- Ties two gripper beams together near their ends and carries an air cylinder and two guide bushes.
- Datum: the gripper's centre, x across, y toward the end.
- Beams: 40 mm wide, centred at x = ±153, ending at y = 416. Their undersides have slots for M8 nuts.
- Cylinder: hangs in two blocks that stand on the plate at x = ±57.5, each held by M8 screws from below at y = 317 and 341. It pulls each block upward with up to 750 N.
- The cylinder's moving fork and pin pass down through the plate. They take x = -26 to 24, out to y = 356. The claw's lever, 22 mm wide and centred on x = 0, reaches the fork from the inner side. With the cylinder drawn in, it lies partly within the plate's thickness.
- Bushes: 22 mm spigots, pressed in at (±84, 385).
- Inner limit: y = 292, where the bearing supports begin.
- Dust, constant cycling.
- 600 a year.

The fork has to pass through, and its lever swings up from the inner side, so the plate needs a notch open to that side, and what remains behind it carries the bending. The blocks pull up with 750 N each, 95.5 mm from the beams: 72 N m. The strip behind the notch is 44 mm wide. At 9.53 mm thick it sees about 107 MPa, which 6061-T6 takes with margin. At 6.35 mm it would see some 240 MPa, close to yield.

The notch is 54 mm wide and ends at y = 372, with 8 mm corner radii. It clears the fork well, but the pin's long end by only 1 mm. The blocks' screws have 0.5 mm of play each way in their holes, so the fork must be centred in the notch before they are tightened.

The plate spans the full 346 mm over the beams and 112 mm along them, with two screws into each beam. It is laser-cut flat. The bush holes are then reamed, since a laser edge is too rough for a press fit. Deburring finishes it.

The model, in CadQuery:

```python
"""End plate."""

import math
import cadquery as cq

CLEARANCE = {3: 3.4, 4: 4.5, 5: 5.5, 6: 6.6, 8: 9, 10: 11, 12: 13.5, 16: 17.5, 20: 22}

BEAM_X = 153
BEAM_MODULE = 40
FRAME_HALF = BEAM_X + BEAM_MODULE / 2
CROSS_THICK = 9.53
CROSS_Y = (304, 416)
CROSS_NOTCH = (27, 372)
CROSS_BOLTS = [(x, y) for x in (-BEAM_X, BEAM_X) for y in (325, 395)]
ROD_X = 84
ROD_Y = 385
BUSH_SPIGOT = 22
CLAW_Y = 212
LEVER = 135
LEVER_ANGLE = 30
CYLINDER_Y = CLAW_Y + LEVER * math.cos(math.radians(LEVER_ANGLE))
TRUNNION_X = 57.5
TRUNNION_SCREWS = [(x, CYLINDER_Y + dy) for x in (-TRUNNION_X, TRUNNION_X) for dy in (12, -12)]

plate = (
    cq.Workplane("XY")
    .polyline([
        (FRAME_HALF, CROSS_Y[0]),
        (FRAME_HALF, CROSS_Y[1]),
        (-FRAME_HALF, CROSS_Y[1]),
        (-FRAME_HALF, CROSS_Y[0]),
        (-CROSS_NOTCH[0], CROSS_Y[0]),
        (-CROSS_NOTCH[0], CROSS_NOTCH[1]),
        CROSS_NOTCH,
        (CROSS_NOTCH[0], CROSS_Y[0]),
    ])
    .close()
    .extrude(CROSS_THICK)
)

# inner corners of the notch, then the outer corners
plate = (
    plate.edges("|Z")
    .filter(lambda e: abs(e.Center().y - CROSS_NOTCH[1]) < 0.01)
    .fillet(8)
    .edges("|Z and (<Y or >Y)")
    .fillet(3)
)

plate = (
    plate.faces(">Z")
    .workplane(origin=(0, 0, 0))
    .pushPoints(CROSS_BOLTS + TRUNNION_SCREWS)
    .hole(CLEARANCE[8])
    .faces(">Z")
    .workplane(origin=(0, 0, 0))
    .pushPoints([(-ROD_X, ROD_Y), (ROD_X, ROD_Y)])
    .hole(BUSH_SPIGOT)  # reamed later
)

result = plate
```
